A compass stands on a 5 mm steel rod above one arm of a spraying drone, and this part joins the rod to the arm's tube clamp. The clamp is 39 mm long and 6.35 mm wide, with a flat top round each of two M3 bolts 32 mm apart; the rod stands midway between them, starts level with those flats and has a 2 mm cross hole 6 mm above them, square to the line of the bolts, for a pin 8 mm long. A knock of 10 g on the compass bends the joint with about 0.4 N m. The compass's heading must not drift, in vibration and wet. One per aircraft, 60 a year.

Heading is what matters, so the rod is both glued and pinned. The bore is 5.1 mm, which leaves 0.05 mm all round for adhesive. The pin hole is reamed 0.02 mm under the pin, so the pin stays by its own grip.

The body is 8 mm thick, the pin's length, so the pin ends flush. A boss 12 mm wide and 12 mm high gives the rod more than two diameters of hold and puts the pin at half its height. Beside it, two ears 4 mm thick reach out to the clamp's full 39 mm and take the bolts in 3.4 mm holes.

The stepped shape is milled from 6061 block, and the cross hole follows. Aluminium does not disturb the compass. The part is anodised.

CAD program (FreeCAD, mm):

```python
"""Mast foot."""

import FreeCAD as App
import Part
from FreeCAD import Vector

CLAMP_W = 39
BOLT_SPAN = 32
CLEAR_M3 = 3.4
PIN_D = 2  # cross pins
MAST_D = 5
MAST_FOOT_T, MAST_EAR_H, MAST_BOSS_W, MAST_BOSS_H = 8, 4, 12, 12
FOOT_PIN_Z = 6

ears = Part.makeBox(CLAMP_W, MAST_FOOT_T, MAST_EAR_H,
                    Vector(-CLAMP_W / 2, -MAST_FOOT_T / 2, 0))
boss = Part.makeBox(MAST_BOSS_W, MAST_FOOT_T, MAST_BOSS_H,
                    Vector(-MAST_BOSS_W / 2, -MAST_FOOT_T / 2, 0))
foot = ears.fuse(boss).removeSplitter()

holes = [
    Part.makeCylinder(CLEAR_M3 / 2, MAST_EAR_H + 2, Vector(x, 0, -1))
    for x in (-BOLT_SPAN / 2, BOLT_SPAN / 2)
]
holes.append(Part.makeCylinder(MAST_D / 2 + 0.05, MAST_BOSS_H + 2, Vector(0, 0, -1)))
holes.append(Part.makeCylinder(PIN_D / 2 - 0.01, MAST_FOOT_T + 2,
                               Vector(0, -MAST_FOOT_T / 2 - 1, FOOT_PIN_Z),
                               Vector(0, 1, 0)))
for hole in holes:
    foot = foot.cut(hole)

result = foot
Part.show(result)
```
